Staff sometimes have to push a delivery robot by hand, and guests should see from the side that it is awake. One fitting high on each side of the body serves as both handle and lamp.

- It sits on the side skin, 205 mm from the robot's axis and 882 mm above the floor. The same fitting must suit both sides.
- From that point, two 4.2 mm thread-forming screws come out through the skin, 38 mm to either side and 8 mm up. The fitting is tilted 10°, rear end up, and the screws' places with it. Each screw comes through a round seat, 10 mm across and about 1 mm proud of the skin, and reaches 12 mm beyond it.
- A lamp board shines out through the skin just above the screws.
- An opal pane, 84 × 22 × 1.5 mm, covers the light and should lie flush, facing outwards and up.
- The hand must find a grip from the front, from behind and from below.
- It may stand out 55 mm at most, to stay within the robot's base.
- Pull: 100 N in any direction.
- 4,000 a year; wiped daily.

Lamp above, handle below: that split shapes the pod. It is a shell 110 mm long with a 3 mm wall, open towards the skin. Its upper face slopes outwards and down, and carries the pane in a rebate, in front of the light. Below the slope the outer wall hangs free as the grip. The underside is open, and a window in each end, 21 to 23 mm deep and about 50 high, lets fingers in from front or back.

The shape is symmetrical front to back, so one part fits both sides. I injection mould it in ABS, drawn away from the skin, with a side core for each window.

Two bosses take the screws, above the finger space. They alone rest on the skin's seats; the pod's top edge stands about 0.5 mm clear. A pull of 100 N on the grip, some 38 mm below the screws and 40 mm out, is worst when it slants outwards and up. It tips the pod about the bosses' rims, 4 mm above the screws, on a lever of √(42² + 40²) = 58 mm, and loads each screw with up to 100 × 58/4/2 = 725 N. Once the skin gives and the top edge touches, 46 mm above the screws, that drops towards 100 × 93/46/2 = 101 N. Some 8.5 mm of each screw's 12 mm is full thread, which strips in ABS at roughly π × 3.4 × 8.5 × 20 = 1,800 N, so it holds either way. The pod stands out 42 mm.

The part in CadQuery (millimetres):

```python
"""Pod. The origin is the brief's point on the side; x points outwards, y runs along the tilted fitting and z up across it."""

import math
import cadquery as cq

WALL = 3
DRAFT = 1
CORE_DRAFT = 0.6
INSIDE_R = WALL / 2
POD = [(0, 54), (42, 0, 8), (38, -60, 4), (0, -64)]  # out from the skin, up from the knee
POD_HALF = 55
POD_WINDOW = [(13, -57, 3), (33.5, -55, 3), (37, -5, 5), (14, -5, 5)]
LENS, PANE = (84, 22), 1.5


def pairs(*points):
    """Each point on the right and on the left."""
    return [(side * x, *rest) for x, *rest in points for side in (1, -1)]


POD_SCREWS = pairs((38, 8))
LENS_AT = cq.Plane((POD[1][0] / 2, 0, POD[0][1] / 2), (0, 1, 0), (POD[0][1], 0, POD[1][0])).location
RIGHT = (1, 0, 0)


def tan(angle):
    return math.tan(math.radians(angle))


def grown(outline, by):
    """An outline of corners (u, v, radius), moved outward all round."""
    points = [cq.Vector(*p[:2]) for p in outline]
    hand = math.copysign(1, sum(a.cross(b).z for a, b in zip(points, points[1:] + points[:1])))
    result = []
    for k, p in enumerate(points):
        a, b = (p - points[k - 1]).normalized(), (points[(k + 1) % len(points)] - p).normalized()
        q = p + (a + b).cross(cq.Vector(0, 0, hand)) * (by / (1 + a.dot(b)))
        r = sum(outline[k][2:])
        result.append((q.x, q.y, r and max(r + by * hand * math.copysign(1, a.cross(b).z), 0.5)))
    return result


def figure(outline):
    """The sketch inside an outline of corners (u, v, radius)."""
    points = [p[:2] for p in outline]
    sketch = cq.Sketch().polygon(points + points[:1])
    for u, v, r in (p for p in outline if sum(p[2:])):
        sketch = sketch.reset().vertices(cq.NearestToPointSelector((u, v, 0))).fillet(r)
    return sketch.reset()


def peg(at, way, d, length, draft):
    """A round pin from a point, narrowing by the draft."""
    cone = cq.Solid.makeCone(d / 2, d / 2 - length * tan(draft), length, cq.Vector(*at), cq.Vector(*way))
    return cq.Workplane(obj=cone)


def pod_body(inset=0):
    ends = (
        cq.Workplane("XY", origin=(0, 0, -100))
        .polyline([(-10, -POD_HALF + inset), (50, 3 - POD_HALF + inset), (50, POD_HALF - 3 - inset), (-10, POD_HALF - inset)])
        .close()
        .extrude(200)
    )
    side = cq.Workplane("XZ", origin=(0, 70, 0))
    if not inset:
        solid = side.placeSketch(figure(POD)).extrude(140).intersect(ends)
        return solid.edges().filter(lambda e: abs(e.Center().y) > 40 and e.Center().x > 1).fillet(2.5)
    top, knee, foot, _ = grown(POD, -inset)
    lean = (knee[0] - foot[0]) / (knee[1] - foot[1])
    roof = (0, top[1] + top[0] * POD[0][1] / POD[1][0])
    outline = [roof, knee, (foot[0] - 30 * lean, foot[1] - 30), (0, foot[1] - 30)]  # open below, for the fingers
    room = side.placeSketch(figure(outline)).extrude(140).intersect(ends)
    return (
        room.edges()
        .filter(lambda e: abs(e.Center().y) > 40 and e.Center().x > 1 and e.Center().z > foot[1])
        .fillet(INSIDE_R)
    )


def pod_window(end):
    length = 53
    far = figure(grown(POD_WINDOW, length * tan(DRAFT)))
    return (
        cq.Workplane("XZ", origin=(0, end * (POD_HALF - 8), 0))
        .placeSketch(figure(POD_WINDOW), far.moved(cq.Location((0, 0, -end * length))))
        .loft(ruled=True)
    )


def pod_lens_seat():
    pane = cq.Sketch().rect(LENS[0] + 0.4, LENS[1] + 2.8).vertices().fillet(4)
    opening = cq.Sketch().rect(LENS[0] - 5, LENS[1] - 5).vertices().fillet(1.5)
    pane_face = pane.moved(LENS_AT * cq.Location((0, 0.6, -PANE))).faces().val()
    opening_face = opening.moved(LENS_AT * cq.Location((0, 0, -PANE))).faces().val()
    rebate = cq.Workplane(obj=cq.Solid.extrudeLinear(pane_face, cq.Vector(6, 0, 0)))
    return rebate.union(cq.Workplane(obj=cq.Solid.extrudeLinear(opening_face, cq.Vector(-2.2, 0, 0))))


pod = pod_body().cut(pod_body(WALL))
for y, z in POD_SCREWS:
    pod = pod.union(peg((0, y, z), RIGHT, 8, 40, -CORE_DRAFT).intersect(pod_body(WALL / 2)))
for y, z in POD_SCREWS:
    pod = pod.cut(peg((0, y, z), RIGHT, 3.4, 31, CORE_DRAFT))
pod = pod.cut(pod_window(1)).cut(pod_window(-1)).cut(pod_lens_seat())

result = pod
```
